- Carries a drone's tilting camera head on its left side, and the servo that turns it.
- Datum: tilt axis and middle plane; x left, y aft, z up.
- Head: 20 mm wide, with a 3.4 mm hole through its 1.1 mm side wall on the axis.
- Servo: x −5 to 8, section 16.2 × 8.2, centred at y 22.5, z 0; goes in from the right.
- Return spring: coil 5.2 mm across round the axis, x 10.3 to 13; its leg runs aft to y 7.5 at z 2.45 and pushes up with about 0.5 N.
- Right bracket: 3.6 mm post ending at x −5, y 26, z 7.2; takes a 1.7 mm screw from the left. A 1 mm rib under the post also ends at x −5, and presses on the servo.
- Body: a screw at x 16.3, y 15.5 clamps between z −0.2 and 1.0; a second boss at x 11.6, y 25 tops out at z −0.2.
- The body's front wall, y 10 to 12, is open from x 11.9 to 18.8 and z −3.8 to 6.8.
- 100,000 a year.

Head and servo should keep their distance, so one ABS moulding carries both. Ahead of the body's wall it is a hollow ear with 1.1 mm walls. From it a boss reaches to x = 10.15 and ends in a 3.2 mm pin, 0.2 mm smaller than the head's hole.

Behind the wall a cup with 1.3 mm sides takes 9 of the servo's 13 mm, with a chamfered mouth. The other 4 mm stand out, where the right bracket can press on them. A post beside the cup has a 0.8 mm deep socket for the right bracket's post, so the two line up before the screw is driven from the left.

Lugs just under 1.2 mm thick fit the body's clamping gap, with slots for the screws. Inside the ear, one rib holds down the spring's leg and another keeps the coil towards the head. Cup, pin and ribs all point the same way, so the injection mould needs no slides.

CAD program (CadQuery, mm):

```python
"""Left camera bracket. Carries the servo in a cup, and anchors the tilt spring.

Drawn from the body's origin: the axes run as in the brief, but the tilt axis lies at y = -53.5, z = 22.
"""

import math
import cadquery as cq

WALL = 1.1
DRAFT, CORE_DRAFT = 0.7, 0.55
BOSS_D = 3.6
SCREW_HOLE_D, WELL_D = 2.0, 3.7  # clearance for the 1.7 mm screws' shank and head
REAR_HUB_Z = 15.8
HUB_H = 7
HUB_PLAY = 0.2
SPIGOT_D = 5.7
SPLIT_Z = REAR_HUB_Z + HUB_H + HUB_PLAY
BELLY_SCREW = (16.3, -38)
CAMERA_Y, CAMERA_Z = -53.5, 22
HEAD_W = 20
TRUNNION_D = 3.2
CRANK_R = 5
CRANK_START = 45
LUG_T = 1.2
BRACKET_X = (12, 16, 18.6)
BRACKET_EAR = [(-57.6, 17.1, 2.6), (-41.6, 18.5, 0.5), (-41.6, 28.6, 0.5), (-54.6, 28.3, 3), (-59.2, 23.4, 4)]
BRACKET_CHEEK = [(-56.6, 17.5, 1.4), (-41.8, 18.8, 0.4), (-41.8, 28.3, 0.4), (-52, 28, 1.4)]
SERVO_Y, SERVO_L, SERVO_W, SERVO_X, SERVO_AXIS = -35, 16.2, 8.2, (-5, 8), 4.1
SERVO_MID_Y = SERVO_Y - SERVO_AXIS + SERVO_L / 2
CUP_X, CUP_WALL, TIE_AT, TIE_SOCKET, GIMBAL_FOOT = -1, 1.3, (-27.5, 29.2), 0.8, (11.6, -28.5)  # the servo's cup, the screw between the brackets, and the one into the belly
TILT_WIRE = 0.3
TILT_COIL_R = 2.45
TILT_COILS = 6
TILT_PITCH = 0.35
TILT_COIL_X = 10.45
TILT_LEG = 7.5
TILT_LEAD_IN = math.degrees(math.acos(TILT_COIL_R / CRANK_R))  # from the spring's tip to the start of its coil
TILT_WRAP = 360 * TILT_COILS + (CRANK_START - TILT_LEAD_IN - 90) % 360
TILT_END_X = TILT_COIL_X + TILT_PITCH * TILT_WRAP / 360


def tan(degrees):
    return math.tan(math.radians(degrees))


def rectangle(x0, x1, y0, y1, r=0):
    return [(x0, y0, r), (x1, y0, r), (x1, y1, r), (x0, y1, r)]


def outline(points, x=0, inset=0):
    """A closed wire across the x axis, through anticlockwise corners (y, z, radius), moved inward by inset."""
    corners = [cq.Vector(p[0], p[1], 0) for p in points]
    runs = []
    for k, corner in enumerate(corners):
        come = (corner - corners[k - 1]).normalized()
        go = (corners[(k + 1) % len(corners)] - corner).normalized()
        turn = math.atan2(come.cross(go).z, come.dot(go))
        corner = corner + cq.Vector(0, 0, 1).cross(come + go) * (inset / (1 + come.dot(go)))
        if not points[k][2]:
            runs.append([corner])
            continue
        radius = max(points[k][2] - inset * math.copysign(1, turn), 0.25)
        reach = radius * math.tan(abs(turn) / 2)
        middle = corner + (go - come).normalized() * (radius / math.cos(turn / 2) - radius)
        runs.append([corner - come * reach, middle, corner + go * reach])
    wire = cq.Workplane("YZ", origin=(x, 0, 0)).moveTo(runs[0][0].x, runs[0][0].y)
    for k, run in enumerate(runs):
        if k:
            wire = wire.lineTo(run[0].x, run[0].y)
        if len(run) == 3:
            wire = wire.threePointArc((run[1].x, run[1].y), (run[2].x, run[2].y))
    return wire.close().val()


def prism(points, root, tip, draft=DRAFT, inset=0):
    """An outline that has its size at the tip and grows toward the root."""
    wires = [outline(points, root, inset - abs(tip - root) * tan(draft)), outline(points, tip, inset)]
    return cq.Workplane(obj=cq.Solid.makeLoft(wires, True))


def post(y, z, root, tip, d, draft=DRAFT):
    """A round boss or core pin along x, d across at its tip."""
    length = abs(tip - root)
    start, way = cq.Vector(root, y, z), cq.Vector(math.copysign(1, tip - root), 0, 0)
    if draft:
        return cq.Workplane(obj=cq.Solid.makeCone(d / 2 + length * tan(draft), d / 2, length, start, way))
    return cq.Workplane(obj=cq.Solid.makeCylinder(d / 2, length, start, way))


def block(x0, x1, y0, y1, z0, z1):
    return cq.Workplane("XY", origin=(x0, y0, z0)).box(x1 - x0, y1 - y0, z1 - z0, centered=False)


def bracket_body(share=0.0):
    inner, step, outer = BRACKET_X
    ear = prism(BRACKET_EAR, inner - share, step - WALL * share, inset=WALL * share)
    return ear.union(prism(BRACKET_CHEEK, inner + 1, outer - WALL * share, inset=WALL * share))


def bracket_slot():
    return prism(rectangle(CAMERA_Y - 8, CAMERA_Y - 2.6, CAMERA_Z + 0.6, CAMERA_Z + 3.4, 0.8), BRACKET_X[0] - 1, BRACKET_X[1] - WALL - 0.2)


SERVO_SECTION = rectangle(SERVO_MID_Y - SERVO_L / 2, SERVO_MID_Y + SERVO_L / 2, CAMERA_Z - SERVO_W / 2, CAMERA_Z + SERVO_W / 2, 0.5)


def behind_cup():
    """The room between the servo's cup and the left bracket's inner rim."""
    return prism(rectangle(SERVO_MID_Y - SERVO_L / 2 - CUP_WALL - 0.3, 50, -50, 90), BRACKET_X[0], SERVO_X[1] + WALL, 5)


def tie_well():
    return post(*TIE_AT, BRACKET_X[0], SERVO_X[0] + WALL, WELL_D)


def lug_plate(end_y):
    """The plate of the lugs, from the bracket's back wall to end_y."""
    return prism(rectangle(BRACKET_EAR[1][0] - 0.7, end_y, SPLIT_Z - LUG_T + 0.04, SPLIT_Z - 0.04), SERVO_X[1] + WALL, BRACKET_X[2] - 0.3, CORE_DRAFT)


def lug_slot(x, y):
    return (
        block(x - SCREW_HOLE_D / 2, x + 6, y - SCREW_HOLE_D / 2, y + SCREW_HOLE_D / 2, SPLIT_Z - LUG_T - 0.5, SPLIT_Z + 0.5)
        .edges("|Z")
        .fillet(0.95)
    )


def camera_bracket():
    """What the two brackets share, as on the left: the ear with its trunnion, and the lug that the belly screw clamps."""
    inner, _, outer = BRACKET_X
    trunnion_root = post(CAMERA_Y, CAMERA_Z, outer - 0.5, HEAD_W / 2 + 0.15, TRUNNION_D + 0.8)
    return (
        bracket_body()
        .cut(bracket_body(1))
        .union(trunnion_root.intersect(bracket_body(0.5).union(block(0, inner, -70, -40, 10, 30))))
        .union(post(CAMERA_Y, CAMERA_Z, HEAD_W / 2 + 0.15, HEAD_W / 2 - 1.5, TRUNNION_D, 0))
        .faces("<X")
        .edges()
        .chamfer(0.3)
        .union(lug_plate(BELLY_SCREW[1] + 2.8).cut(block(0, inner, -70, 0, 10, 30)))
        .cut(bracket_slot())
        .cut(lug_slot(*BELLY_SCREW))
    )


(inner, _, outer), (face, floor), (foot_x, foot_y) = BRACKET_X, SERVO_X, GIMBAL_FOOT
spring_top = CAMERA_Z + TILT_COIL_R + TILT_WIRE / 2

cup = (
    prism(SERVO_SECTION, floor + WALL, CUP_X, inset=-CUP_WALL)
    .cut(prism(SERVO_SECTION, CUP_X - 0.1, CUP_X + 0.4, 30, -0.1))
    .union(post(*TIE_AT, floor + WALL, face - TIE_SOCKET, SPIGOT_D))
    .cut(prism(SERVO_SECTION, face - 2, floor))
    .cut(tie_well())
    .cut(post(*TIE_AT, face - 1, face + 2, SCREW_HOLE_D, 0))
    .cut(post(*TIE_AT, face - 1, face, BOSS_D + 0.1, 8))
    .cut(prism(rectangle(TIE_AT[0] - 0.55, TIE_AT[0] + 0.55, CAMERA_Z, TIE_AT[1]), face - 1, face, 8))
)

foot = (
    lug_plate(foot_y + 2.8)
    .intersect(behind_cup())
    .union(lug_plate(foot_y + 2.8).intersect(block(inner, foot_x + 1.8, BELLY_SCREW[1], 0, 10, 30)))
    .cut(lug_slot(foot_x, foot_y))
)

spring_rib = prism(rectangle(CAMERA_Y + TILT_LEG - 2.2, CAMERA_Y + TILT_LEG - 1, spring_top, 30), outer, inner)  # the spring's leg bears under it
coil_rib = prism(rectangle(CAMERA_Y, CAMERA_Y + 4, CAMERA_Z - 0.5, CAMERA_Z + 0.5), outer, TILT_END_X + TILT_WIRE)  # keeps the coil on the head's side

result = (
    cup.union(foot)
    .union(camera_bracket())
    .union(spring_rib.intersect(bracket_body(0.5)))
    .union(coil_rib.intersect(bracket_body(0.5)))
)
```
